- Job: close the gearbox of a crane drive on its output side and seat the drive on the crane's carriage.
- Datum: joint face and output axis; y toward the motor axis, z negative toward the carriage.
- Carriage face at z −44; four M8 bolts at (±49.5, ±49.5) take 144 N m.
- Output bearing 52 × 15, z −19 to −34; middle bearing 32 × 10 at y 62.2, z −20 to −30. A 0.5 mm shim lies beyond each. Up to 2.3 kN each.
- Shaft seal 47 × 7 at the carriage end, 25 mm shaft.
- Output wheel 107.2 mm across, to z −17.
- Other half, beyond a 0.5 mm card gasket on the joint face: M6 screws at (±42, 122), (±51.5, 65), (±31.5, −53); 6 mm dowels at (52, −33), (−52.5, 113).
- Grease filling by an M12 × 1.5 plug.
- Dust and rain; 3,000 a year.

Two bearing seats, a seal bore and four bolt columns have to stay in line under 2.3 kN, so this is a sand casting in iron with 5 mm walls, its bearing seats bored from the joint side. Both shafts' seats then come from one set-up.

Only what touches the carriage reaches z −44: a 71 mm hub round the seal and four bolt bosses, tied to the hub by low ribs. Most of the rest stops at −25, which saves iron. A 60 mm wide pad rises to −36 over the middle bearing, leaving 5 mm behind its bore. The same pad carries the fill plug, and is 11 mm thick there for its thread.

A 42 mm bore leaves a 2 mm shoulder between output bearing and seal. The wheel's room is milled to 110.5 mm, 1.6 mm clear of the teeth, because a cast wall can't be trusted that close.

The model, in CadQuery:

```python
"""Front case."""

from math import acos, copysign, cos, degrees, radians, sin, sqrt, tan
import cadquery as cq

DOWEL_PLAY = 0.02
LEAD_IN = 0.5
CLEARANCE = {4: 4.5, 5: 5.5, 6: 6.6, 8: 9}
BEARINGS = {"6201": (12, 32, 10), "6202": (15, 35, 11), "6203": (17, 40, 12), "6205": (25, 52, 15)}
OUTPUT_FRONT = BEARINGS["6205"]
MID_BEARING = BEARINGS["6201"]
OUTPUT_SEAL = (25, 47, 7)
SHIM, SPACER = 0.5, 2
MID_RELIEF_D = 25
MID_Y = 62.2
MODULE_2 = 1.5
PINION_2 = 12
WHEEL_2 = 68
SHIFT_2 = 0.5
HELIX_2 = degrees(acos(MODULE_2 * (PINION_2 + WHEEL_2) / 2 / MID_Y))
OUTPUT_WHEEL = (MODULE_2, WHEEL_2, -HELIX_2, -SHIFT_2, 0)
CASE_W, CASE_BOTTOM, CASE_TOP, CASE_SHOULDER, SHOULDER_R = 120, 60, 128, 124, 7
FRONT_DEPTH = 25
CASE_EDGE = 3
GASKET = 0.5
CASE_WALL = 5
CAST_DRAFT, POCKET_DRAFT, PAD_DRAFT, CAST_FILLET = 1, 1.5, 3, 2
MOUNT_CIRCLE = 140  # four M8 x 85 bolts of the end carriage
MOUNT = MOUNT_CIRCLE / 2 * cos(radians(45))
MOUNT_HOLES = [(sx * MOUNT, sy * MOUNT) for sx, sy in ((1, 1), (-1, 1), (-1, -1), (1, -1))]
BOSS_TOP, BOSS_R, BOSS_HEEL_R, BOSS_HEEL = 44, 8, 10.5, 4
HUB_D, RIB_W, RIB_TOP = 71, 6, 33.5
FRONT_PAD_W, FRONT_PAD_Y, FRONT_PAD_TOP = 60, 91, 36
TOP_SCREW, SIDE_SCREW, SCREW_BUMP_R = (42, 122), (51.5, 65), 8.5
BOTTOM_SCREW = (31.5, -53)
CASE_SCREWS = [(side * x, y) for x, y in (TOP_SCREW, SIDE_SCREW, BOTTOM_SCREW) for side in (1, -1)]
SCREW_BOSS_R = 7
SPOT_D = 11
SPOT_DEPTH = 0.5
DOWELS = [(52, -33), (-52.5, 113)]
DOWEL_D = 6
DOWEL_HOLE = 8
FILL_Y = 104
FILL_THREAD = 12
FILL_BOSS_D = 24
FILL_BOSS = 11
PAD_POCKET_Y = 84
WHEEL_ROOM = 1.6  # the cast walls are milled so far clear of the teeth
SEAL_SHOULDER_D, SEAL_SHOULDER, FLOOR_RELIEF, SEAT_PROUD = 42, 2, 0.5, 1
FACE_AT = -GASKET - BOSS_TOP
OUTPUT_SEAL_AT = FACE_AT + LEAD_IN
OUTPUT_FRONT_AT = OUTPUT_SEAL_AT + OUTPUT_SEAL[2] + SEAL_SHOULDER + SHIM
OUTPUT_WHEEL_AT = OUTPUT_FRONT_AT + OUTPUT_FRONT[2] + SPACER
MID_PINION_AT = OUTPUT_WHEEL_AT - 1
MID_FRONT_AT = MID_PINION_AT - SPACER - MID_BEARING[2]
CORE_DRAFT = 2


def lean(height, angle):
    return height * tan(radians(angle))


def turned(points):
    """Half a section through (radius, z) points, revolved about z."""
    return cq.Workplane("XZ").polyline(points).close().revolve(360, (0, 0, 0), (0, 1, 0))


def bore_tool(steps, way=1, lead_in=LEAD_IN):
    """What a stepped bore removes. steps: (diameter, depth) from its mouth at z = 0, toward way; the mouth has a lead-in."""
    mouth = steps[0][0] / 2 + lead_in
    points, start = [(0, -way), (mouth + 1, -way)], lead_in
    for d, depth in steps:
        points += [(d / 2, way * start), (d / 2, way * depth)]
        start = depth
    return turned([*points, (0, way * start)])


def drill_point(d):
    return d / 2 * tan(radians(20))


def drafted(sketch, z0, z1, angle, edge=0):
    """A sketch raised from z0 to z1, narrowing by the draft angle, its far edge rounded."""
    block = cq.Workplane("XY", origin=(0, 0, z0)).placeSketch(sketch).extrude(z1 - z0, taper=angle)
    if edge:
        block = block.faces(">Z" if z1 > z0 else "<Z").edges().fillet(edge)
    return block


def drafted_disc(d, z0, z1, angle, at=(0, 0)):
    """A round boss from z0 to z1, narrowing by the draft angle."""
    height = abs(z1 - z0)
    way = cq.Vector(0, 0, 1 if z1 > z0 else -1)
    cone = cq.Solid.makeCone(d / 2, d / 2 - lean(height, angle), height, cq.Vector(at[0], at[1], z0), way)
    return cq.Workplane(obj=cone)


def plate(length, width, radius, at=(0, 0)):
    return cq.Sketch().push([at]).rect(length, width).reset().vertices().fillet(radius).reset()


def pitch_r(gear):
    module, teeth, helix, *_ = gear
    return module * teeth / 2 / cos(radians(helix))


def tip_r(gear):
    return pitch_r(gear) + gear[0] * (1 + gear[3]) - gear[4]


def case_outline():
    x, y = TOP_SCREW
    # where the bumps round the top screws leave the shoulder and the top
    outer = x + sqrt(SCREW_BUMP_R**2 - (CASE_SHOULDER - y) ** 2)
    inner = x - sqrt(SCREW_BUMP_R**2 - (CASE_TOP - y) ** 2)
    bump_feet = cq.selectors.BoxSelector((-outer - 1, CASE_SHOULDER - 1, -1), (outer + 1, CASE_TOP + 1, 1))
    return (
        cq.Sketch()
        .segment((-CASE_W / 2, -CASE_BOTTOM), (CASE_W / 2, -CASE_BOTTOM))
        .segment((CASE_W / 2, CASE_SHOULDER))
        .segment((outer, CASE_SHOULDER))
        .arc((x, y + SCREW_BUMP_R), (inner, CASE_TOP))
        .segment((-inner, CASE_TOP))
        .arc((-x, y + SCREW_BUMP_R), (-outer, CASE_SHOULDER))
        .segment((-CASE_W / 2, CASE_SHOULDER))
        .close()
        .assemble()
        .vertices("(<X or >X) and (not <Y)")
        .fillet(SHOULDER_R)
        .reset()
        .vertices("<Y")
        .fillet(CASE_BOTTOM - MOUNT)
        .reset()
        .vertices(bump_feet)
        .fillet(CAST_FILLET)
        .reset()
    )


def case_pocket():
    """The room for the gears, between the bosses of bolts, screws and dowels."""
    inner, top = CASE_W / 2 - CASE_WALL, CASE_TOP - CASE_WALL
    bolt, side, corner = MOUNT - BOSS_R - 0.2, SIDE_SCREW[0] - SCREW_BOSS_R, TOP_SCREW[0] - SCREW_BOSS_R
    half = [
        (inner, 0),
        (inner, MOUNT - 14),
        (bolt, MOUNT - 6),
        (bolt, MOUNT + 1.5),
        (side, MID_Y - 3),
        (side, SIDE_SCREW[1] + 5),
        (inner, SIDE_SCREW[1] + 12),
        (inner, top - 21),
        (corner, top - 9),
        (corner, top),
    ]
    pocket = cq.Sketch().arc((-inner, 0), (0, -inner), (inner, 0))
    for point in [*half[1:], *[(-x, y) for x, y in reversed(half)]]:
        pocket = pocket.segment(point)
    return pocket.assemble().vertices("not <Y").fillet(2 * CAST_FILLET).reset()


def arch(width, y0, y1):
    """A pad that runs from y0 to y1 and ends there in a half round."""
    r = width / 2
    return (
        cq.Sketch()
        .segment((-r, y0), (r, y0))
        .segment((r, y1))
        .arc((0, y1 + copysign(r, y1 - y0)), (-r, y1))
        .close()
        .assemble()
    )


def mount_boss():
    """A boss round a mounting bolt on the x axis, which widens toward the hub."""
    far, near = MOUNT_CIRCLE / 2, MOUNT_CIRCLE / 2 - BOSS_HEEL
    side = degrees(acos((BOSS_HEEL_R - BOSS_R) / BOSS_HEEL))

    def rim(centre, r, turn):
        return (centre + r * cos(radians(turn)), r * sin(radians(turn)))

    return (
        cq.Sketch()
        .arc(rim(far, BOSS_R, -side), rim(far, BOSS_R, 0), rim(far, BOSS_R, side))
        .segment(rim(near, BOSS_HEEL_R, side))
        .arc(rim(near, BOSS_HEEL_R, 180), rim(near, BOSS_HEEL_R, -side))
        .close()
        .assemble()
    )


def concave_at(part, z):
    """The edges round the feet of whatever stands on the largest face at height z."""
    level = [face for face in part.faces("|Z").vals() if abs(face.Center().z - z) < 0.01]
    face = max(level, key=lambda f: f.Area())
    return [edge for wire in face.innerWires() for edge in wire.Edges()]


FRONT_SEAT_Z = CASE_WALL + SEAT_PROUD - FRONT_DEPTH
OUTPUT_SEAT_DEPTH, MID_SEAT_DEPTH = (FRONT_SEAT_Z - GASKET - station + SHIM for station in (OUTPUT_FRONT_AT, MID_FRONT_AT))
FRONT_BORES = [
    (0, [(OUTPUT_FRONT[1], OUTPUT_SEAT_DEPTH), (SEAL_SHOULDER_D, BOSS_TOP + FRONT_SEAT_Z)]),
    (MID_Y, [(MID_BEARING[1], MID_SEAT_DEPTH), (MID_RELIEF_D, MID_SEAT_DEPTH + FLOOR_RELIEF)]),
]
OUTPUT_ROOM_D = round(2 * (tip_r(OUTPUT_WHEEL) + WHEEL_ROOM) + 0.05, 1)
FRONT_ROOMS = [(0, OUTPUT_ROOM_D, 0.5 - GASKET - OUTPUT_WHEEL_AT)]
SEAL_BORE = [(OUTPUT_SEAL[1], OUTPUT_SEAL[2] + LEAD_IN)]


def front_skin():
    """The outside of the front case as cast."""
    hub = drafted_disc(HUB_D, -FRONT_DEPTH, -BOSS_TOP, CORE_DRAFT).faces("<Z").edges().fillet(CASE_EDGE)
    skin = (
        drafted(case_outline(), 0, -FRONT_DEPTH, CAST_DRAFT, CASE_EDGE)
        .union(drafted(arch(FRONT_PAD_W, 0, FRONT_PAD_Y), -FRONT_DEPTH, -FRONT_PAD_TOP, PAD_DRAFT, CAST_FILLET))
        .union(hub)
    )
    skin = skin.newObject(concave_at(skin, -FRONT_DEPTH)).fillet(CAST_FILLET)

    rib_plate = plate(MOUNT_CIRCLE / 2 - HUB_D / 2 + 8, RIB_W + 1, 3, (MOUNT_CIRCLE / 4 + HUB_D / 4 - 8, 0))
    rib = drafted(rib_plate, 1 - FRONT_DEPTH, -RIB_TOP, PAD_DRAFT, CAST_FILLET)
    boss = drafted(mount_boss(), CASE_EDGE - FRONT_DEPTH, -BOSS_TOP, CAST_DRAFT, 1)
    for angle in range(45, 360, 90):
        skin = skin.union(rib.rotate((0, 0, 0), (0, 0, 1), angle))
        skin = skin.union(boss.rotate((0, 0, 0), (0, 0, 1), angle))
    return skin


def front_room():
    """The hollow of the front case, round the bearing seats and the boss of the fill plug."""
    floor = CASE_WALL - FRONT_DEPTH
    hollow = (
        arch(FRONT_PAD_W - 2 * CASE_WALL, PAD_POCKET_Y, FRONT_PAD_Y)
        .reset()
        .vertices("<Y")
        .fillet(2 * CAST_FILLET)
        .reset()
    )
    room = (
        drafted(case_pocket(), 0, floor, POCKET_DRAFT, CAST_FILLET)
        .union(drafted(hollow, floor, CASE_WALL - FRONT_PAD_TOP, PAD_DRAFT, CAST_FILLET))
        .cut(drafted(arch(FILL_BOSS_D, CASE_TOP, FILL_Y), -FRONT_PAD_TOP, FILL_BOSS - FRONT_PAD_TOP, PAD_DRAFT, 1))
    )
    for y, steps in FRONT_BORES:
        room = room.cut(drafted_disc(steps[0][0] + 2 * CASE_WALL, floor - 1, FRONT_SEAT_Z, 30, (0, y)))
    return room


def dowel_tool(d):
    """A reamed dowel hole, and the drilled end under it."""
    pilot, depth = DOWEL_D - 0.2, DOWEL_HOLE + 1.5
    return turned(
        [
            (0, 0),
            (d / 2 + 0.4, 0),
            (d / 2, -0.4),
            (d / 2, -DOWEL_HOLE),
            (pilot / 2, -DOWEL_HOLE),
            (pilot / 2, -depth),
            (0, -depth - drill_point(pilot)),
        ]
    )


case = front_skin().cut(front_room())
for y, d, depth in FRONT_ROOMS:
    case = case.cut(cq.Workplane("XY").center(0, y).circle(d / 2).extrude(-depth))
for y, steps in FRONT_BORES:
    case = case.cut(bore_tool(steps, -1).translate((0, y, FRONT_SEAT_Z)))
case = case.cut(bore_tool(SEAL_BORE).translate((0, 0, -BOSS_TOP)))
case = (
    case.copyWorkplane(cq.Workplane("XY"))
    .pushPoints(MOUNT_HOLES)
    .hole(CLEARANCE[8])
    .pushPoints(CASE_SCREWS)
    .hole(CLEARANCE[6])
    .pushPoints([(0, FILL_Y)])
    .hole(FILL_THREAD)
)
case = case.cut(
    cq.Workplane("XY", origin=(0, 0, SPOT_DEPTH - FRONT_DEPTH))
    .pushPoints(CASE_SCREWS)
    .circle(SPOT_D / 2)
    .extrude(-BOSS_TOP)
)
for x, y in DOWELS:
    case = case.cut(dowel_tool(DOWEL_D + DOWEL_PLAY).translate((x, y, 0)))

result = case
```
